A pool robot scrubs with a roller in front of its inlet. Four of these parts cover the roller's core. They wear, and the owner replaces them by hand.

All in mm, from the core's axis and middle:
- Core: radius 29, between end discs 174.0 apart at its surface and 174.6 at their rims.
- It has windows 14 long at 26, 52 and 78 each side of the middle, in pairs whose inner edges are 12.5 from the part's centre line, and outer ones about 18. Flat lands inside them lie about 22.4, 22.0 and 21.6 from the axis.
- Water enters the core through grooves round it at 12.9, 38.8 and 64.6 each side, and through slots on the centre line at 26 and 52. Don't shut them.
- The floor is 53 from the axis. Come within 1 of it, but don't lift the tracks off.
- If the roller jams, it is turned with 3.5 N m.
- Liner must not be scratched. Chlorine, sun.
- 240,000 a year.

Gentle on liner and changed by hand: that asks for a soft TPE, moulded as a quarter shell, 174 mm long and 2.5 mm thick. A 0.3 mm gap is left between neighbours. At the end discs there is no play, but a soft strip that comes out a little long gives way.

Four rows of blades stand on it, to a radius of 52.7, so they sweep just over the floor and the tracks keep their grip. The blades taper from 2.4 to 1.4 mm and bend at the tip. Rows of seven and of four alternate, with notches of 4 mm at the root and 7 at the tip. All six notches in a fine row face blades of the coarse one, so no track of dirt is left.

Twelve hooks, 12 mm long and 3 thick, pass the windows. A 1 mm barb catches on the land and is soft enough to pull out by hand. In a jam the core passes on 3.5/0.029 = 121 N at its surface. In either direction only the hooks on one side of the centre line bear on their windows' inner edges. If one strip takes it all, that is six hooks with 20 N each, or 0.6 N/mm² over 12 x 3 mm, which TPE bears.

Sixteen vents of 3 mm lie over the core's grooves and slots.

The model, in build123d:

```python
"""Brush strip."""

import math
from functools import cache
from build123d import *

DRAFT = 1  # degrees, wherever the shape gives none
FRONT_R = 52
BRUSH_R, BRUSH_HALF, BRUSH_ROWS = FRONT_R + 0.7, 87, 16
STRIP_R, CORE_R, CORE_BORE, CORE_DRAFT, BLADE_T = 31.5, 29, 25.7, 0.8, (2.4, 1.4)
STRIPS, STRIP_GAP = 4, 0.3
VENT_D, VENTS_Z = 3, (26, 52)  # holes in the fine rows' notches and along a strip's middle: the core floods through them
HOOKS_Z, HOOK_L, HOOK_Y, HOOK_T, HOOK_BARB = (26, 52, 78), 12, 12.5, 3, 1  # a strip's hooks
HOOK_LAND = (10.8, 14)
BLADES, NOTCH, NOTCH_R = (7, 4), (7, 4), 35  # blades in alternate rows; a notch's width at tip and root, its root
UP = (0, 0, 1)
RIGHT = (1, 0, 0)


def tan(degrees):
    return math.tan(math.radians(degrees))


def polar(radius, degrees):
    return radius * math.cos(math.radians(degrees)), radius * math.sin(math.radians(degrees))


def across(y):
    """The plane at y, with x to the right and z up; its normal points to -y."""
    return Plane.XZ.offset(-y)


def level(z):
    return Plane.XY.offset(z)


def outline(points, radius=0, grow=0):
    with BuildSketch() as sketch:
        with BuildLine():
            Polyline(*points, close=True)
        make_face()
        if grow:
            offset(amount=grow, kind=Kind.INTERSECTION)
        if radius:
            fillet(sketch.vertices(), radius)
    return sketch.sketch


def corners(a, b):
    """The rectangle over the spans a and b."""
    return [(a[0], b[0]), (a[1], b[0]), (a[1], b[1]), (a[0], b[1])]


def prism(plane, sketch, depth):
    """A sketch on a plane, extruded along the plane's normal."""
    return Solid.extrude((plane * sketch).face(), plane.z_dir * depth)


def turned(points, at=(0, 0, 0), axis=UP):
    """An outline (radius, length) revolved about an axis."""
    with BuildPart() as part:
        with BuildSketch(Plane.XZ):
            add(outline(points))
        revolve(axis=Axis.Z)
    return part.solid().moved(Plane(at, z_dir=axis).location)


def post(at, d, length, axis=UP, draft=DRAFT):
    """A round boss or hole: d across where it starts, narrowing along the axis by its draft."""
    return turned([(0, 0), (d / 2, 0), (d / 2 - length * tan(draft), length), (0, length)], at, axis)


def pin(at, d, length, axis=UP):
    return post(at, d, length, axis, 0)


def sector(radii, angles, z):
    """Part of a ring, over the spans given."""
    with BuildPart() as part:
        with BuildSketch(Plane.XZ.rotated((0, 0, angles[0]))):
            add(outline(corners(radii, z)))
        revolve(axis=Axis.Z, revolution_arc=angles[1] - angles[0])
    return part.solid()


def core_bore(z):
    """The radius inside the brush's core, which widens toward the middle."""
    return CORE_BORE + (BRUSH_HALF - abs(z)) * tan(CORE_DRAFT)


def notches():
    """Along a fine row of blades, and along a coarse one, where they face the middle of every other fine blade."""
    pitch = (2 * BRUSH_HALF + NOTCH[0]) / BLADES[0]
    return [(k - (BLADES[0] - 2) / 2) * pitch for k in range(BLADES[0] - 1)], [-2 * pitch, 0, 2 * pitch]


def hook_land(z):
    """The x of the land inside the drum."""
    return math.sqrt(core_bore(z) ** 2 - HOOK_LAND[1] ** 2)


def blade_row(cuts, foot):
    """A row of notched blades that stands along +x."""
    root, tip = BLADE_T
    with BuildPart() as row:
        add(prism(level(-BRUSH_HALF), outline([(STRIP_R - 1, -root / 2), (BRUSH_R, -tip / 2), (BRUSH_R, tip / 2), (STRIP_R - 1, root / 2)]), 2 * BRUSH_HALF))
        add([prism(across(5), outline([(foot, z - NOTCH[1] / 2), (BRUSH_R + 1, z - NOTCH[0] / 2), (BRUSH_R + 1, z + NOTCH[0] / 2), (foot, z + NOTCH[1] / 2)]), 10) for z in cuts], mode=Mode.SUBTRACT)
    return row.solids()


def strip_hook(z):
    """It passes a window of the drum and catches inside the wall."""
    near, catch = HOOK_Y, hook_land(abs(z) + HOOK_L / 2) - 0.05
    side = [(CORE_R - 1.5, near), (catch, near), (catch, near - HOOK_BARB), (catch - 1, near - HOOK_BARB), (catch - 3.5, near + 0.7), (catch - 3.5, near + HOOK_T - 0.2), (CORE_R - 1.5, near + HOOK_T)]
    return prism(level(z - HOOK_L / 2), outline(side), HOOK_L)


def row_angles():
    """Of one strip: its fine rows and its coarse ones."""
    rows = [(k + 0.5) * 360 / BRUSH_ROWS - 180 / STRIPS for k in range(BRUSH_ROWS // STRIPS)]
    return rows[1::2], rows[::2]


@cache
def make_brush_strip():
    """A quarter of the brush, about +x. The owner pulls it off and presses a new one on."""
    half = 180 / STRIPS - math.degrees(STRIP_GAP / 2 / CORE_R)
    with BuildPart() as part:
        add(sector((CORE_R, STRIP_R), (-half, half), (-BRUSH_HALF, BRUSH_HALF)))
        for angles, cuts, foot in zip(row_angles(), notches(), (STRIP_R - 1.1, NOTCH_R)):
            add([blade.rotate(Axis.Z, angle) for blade in blade_row(cuts, foot) for angle in angles])
        hooks = [strip_hook(side * z) for z in HOOKS_Z for side in (1, -1)]
        add(hooks + [hook.mirror(Plane.XZ) for hook in hooks])
        vents = [(polar(STRIP_R, angle)[1], z) for angle in row_angles()[0] for z in notches()[0]] + [(0, side * z) for z in VENTS_Z for side in (1, -1)]
        add([pin((CORE_R / 2, y, z), VENT_D, CORE_R, RIGHT) for y, z in vents], mode=Mode.SUBTRACT)
    return part.part


result = make_brush_strip()
```
